Thirteen sheathed cables lie loose in a ring-shaped trough in a robot's cast-iron base. They roll back and forth as the turret turns ±165°, and the rough floor would wear their polyurethane sheaths. This part gives them a smooth floor.
- Trough floor: flat, from a pedestal of 76 mm radius to a wall of 139 mm radius, with 6 mm fillets at both edges.
- The cables lie between 96 and 132 mm from the axis.
- Height over the floor is 126 mm, and the cables need nearly all of it for their bend.
- No fastener may stand up in the trough.
- Some oil and grease may drip on it.
- 400 a year, with little money for tooling.

A flat ring of 1 mm PET, bonded down, is enough: it is smooth, stands oil and has no screw heads to catch a sheath. The thickness comes straight off the cables' room, and 1 mm costs them only 0.5 mm of bend radius.

The ring runs from 82 to 133 mm radius. That is the whole flat part of the floor, so it lies down without riding up the fillets. It covers the cables' track with 14 mm to spare inside and 1 mm outside.

A steel-rule die cuts both circles in one stroke and costs little for a piece this simple.

CAD program (build123d, mm):

```python
"""Loop liner."""

from build123d import *

CENTRE = [(0, 0)]
LINER = 1
LINER_R = (82, 133)


def disc(radius, at=(0, 0), flats=None):
    with BuildSketch() as sketch:
        with Locations(at):
            Circle(radius)
            if flats:
                Rectangle(3 * radius, 2 * flats, mode=Mode.INTERSECT)
    return sketch.sketch


def pierced(plan, *holes):
    """A plan less round holes, given as (diameter, points)."""
    with BuildSketch() as blank:
        add(plan)
        for d, points in holes:
            with Locations(*[tuple(point)[:2] for point in points]):
                Circle(d / 2, mode=Mode.SUBTRACT)
    return blank.sketch


def loop_liner_blank():
    """The cables roll on it as the turret turns. It is bonded to the floor of the base."""
    return pierced(disc(LINER_R[1]), (2 * LINER_R[0], CENTRE))


with BuildPart() as liner:
    extrude(loop_liner_blank(), LINER)

result = liner.part
```
